- Keeps dust and water jets (IP55) out of the front of a busbar joint, where two trunking ends meet under one cover.
- Datum: the inner face of the cover's floor. The cover is 0.8 mm sheet and must not bow. A bead along each side is open from 42.3 to 49.2 mm off the centre line and 14.9 mm deep.
- Each trunking end has flanges 0.8 mm thick, with outer faces at ±46 mm and edges 11.2 mm ahead of the datum. Its steps, and a rubber block between them, lie 2 mm behind the datum.
- The two ends' tips stand 5 mm apart. Their flange corners are cut off, 1 mm along and 2.5 mm deep.
- In that gap, a rubber lip from the back reaches to 1.9 mm behind the datum.
- Across each end, room is free from 91.5 to 95.5 mm off the joint plane.
- The cover goes on straight and may be refitted. 5,000 a year.

Three kinds of gap have to be closed at once: thin flange edges, a flat face at each end, and the slot between the two trunking tips. One moulded frame does this without cut joints, which could leak.

- **Rails.** Each is 4.4 mm high in a 3.7 mm space, so the flange's edge sinks in by 0.7 mm. At 3 mm wide, it leaves about 1 mm beside the flange for misalignment.
- **End bars.** They are 2.5 mm thick over a 2 mm gap and press on steps and rubber block. Their ends turn up inside the flanges.
- **Stoppers.** Two blocks, 6.4 mm wide, fill the 5 mm slot. They taper at their ends, to enter as the cover comes on, and widen at the root to fill the cut corners. Beside the steps they run about 2 mm past the back lip's edge, so that the two seals meet.

The EPDM is soft, 30 Shore A, as a harder rubber would bow the thin cover between its screws. A film of silicone grease helps the stoppers in.

The part in FreeCAD (millimetres):

```python
"""Cover gasket. Closes on the edges of the flanges, the steps and the seal block; two stoppers fill the gap between the channels' tips.

x runs along the trunking from the joint plane, y from the front to the back and z across from the centre line.
The datum, the inner face of the cover's floor, is at y = 1.2.
"""

import FreeCAD as App
import Part
from FreeCAD import Vector

HEIGHT = 92
THICK = 20
TOP, FRONT = HEIGHT / 2, -THICK / 2
GAP = 0.2
CHANNEL_T, CHANNEL_X = 0.8, (2.5, 118.5)
STEP_Y = 3.2
FLANGE_LEAD = (1, 2.5)                  # long and deep: the corner of each flange's tip is cut off, to lead the gasket's stopper in
STRAP_T = 2
BACK_STRAP_Z = 40
COVER_T = 0.8
BEND_R = 1
COVER_Y = (STEP_Y - STRAP_T - COVER_T, STEP_Y - STRAP_T)    # outer and inner face of its floor, which bears on a steel strap that lies on the steps
COVER_BEAD, COVER_CREST, COVER_R = (41.5, 50), -14.5, 3.5
GASKET_X, GASKET_SQUEEZE = (92.3, 95.3), 0.5                # 30 Shore A, so that the sheet doesn't bow, with a film of silicone grease
EDGE_SQUEEZE = 0.7                      # where the cover gasket is thicker, at the flanges
BACK_RAIL_Z = (BACK_STRAP_Z + GAP, 44.6)
STOPPER_X = CHANNEL_X[0] + EDGE_SQUEEZE # half the width of the stoppers between the channels' tips
STOPPER_END, STOPPER_NOSE = ((4.3, 5.4), 4), ((6, 10), 3)   # y over which a stopper tapers, and to what width: at the steps, and at the flanges
STOPPER_BASE = (20, 44.6)               # length and top of the foot by which it is glued to the bead's wall


def mid(span):
    return (span[0] + span[1]) / 2


def size(span):
    return abs(span[1] - span[0])


def about(centre, width):
    return centre - width / 2, centre + width / 2


def block(x, y, z):
    return Part.makeBox(size(x), size(y), size(z), Vector(x[0], y[0], z[0]))


def outline(*half):
    """The corners of a polygon that is symmetric about its first axis, from those of its upper half, right to left."""
    return list(half) + [(u, -v) for u, v in reversed(half)]


def prism(points, along):
    return Part.Face(Part.makePolygon(points + points[:1])).extrude(along)


def layer(corners, z):
    """A plate between two heights, from the corners (y, x) of one half."""
    return prism([Vector(x, y, z[0]) for y, x in outline(*corners)], Vector(0, 0, size(z)))


def end_bar(corners, radii):
    """A bar that follows the steel's bends, from the corners (y, z) of its upper half; radii are given as (y, z, radius)."""
    bar = prism([Vector(GASKET_X[0], y, z) for y, z in outline(*corners)], Vector(size(GASKET_X), 0, 0))
    for y, z, radius in radii:
        edges = [e for e in bar.Edges
                 if abs(e.CenterOfMass.y - y) < 0.01 and abs(abs(e.CenterOfMass.z) - z) < 0.01]
        bar = bar.makeFillet(radius, edges)
    return bar


def stopper(start, taper, z):
    """A layer of a stopper, which is a little wider than the gap between two channels and tapers at its end."""
    (shoulder, end), tip = taper[0], taper[1] / 2
    return layer([(end, tip), (shoulder, STOPPER_X), (start, STOPPER_X)], z)


crown, wall, flange = COVER_CREST + COVER_T, COVER_BEAD[0] + COVER_T, TOP - CHANNEL_T
(low, high), face = about(mid(COVER_BEAD), size(GASKET_X)), FRONT + EDGE_SQUEEZE

bar = end_bar([(STEP_Y + GASKET_SQUEEZE, flange - 0.5), (STEP_Y - 0.5, flange + EDGE_SQUEEZE), (crown, flange + EDGE_SQUEEZE), (crown, wall), (COVER_Y[1], wall)],
              [(COVER_Y[1], wall, BEND_R + COVER_T), (crown, wall, COVER_R - COVER_T)])
bars = [bar, bar.mirror(Vector(0, 0, 0), Vector(1, 0, 0))]

upper = [
    block((-GASKET_X[1], GASKET_X[1]), (crown, face), (low, high)),     # the rail along the bead
    # its nose enters between the flanges; the back gasket's lip closes on its end
    stopper(face - 1, STOPPER_NOSE, (flange - GAP, high)),
    stopper(face - 1, STOPPER_END, (wall, flange - GAP)),
    stopper(COVER_Y[1], STOPPER_END, (BACK_RAIL_Z[0], wall)),
    block(about(0, STOPPER_BASE[0]), (face - 1, COVER_Y[1]), (wall, STOPPER_BASE[1])),
    # at its root, fills the flanges' lead-ins
    layer([(face + FLANGE_LEAD[1] + GAP, STOPPER_X), (face, STOPPER_X + FLANGE_LEAD[0])], (low, high)),
]
lower = [shape.mirror(Vector(0, 0, 0), Vector(0, 0, 1)) for shape in upper]

result = upper[0].multiFuse(upper[1:] + lower + bars).removeSplitter()
Part.show(result)
```
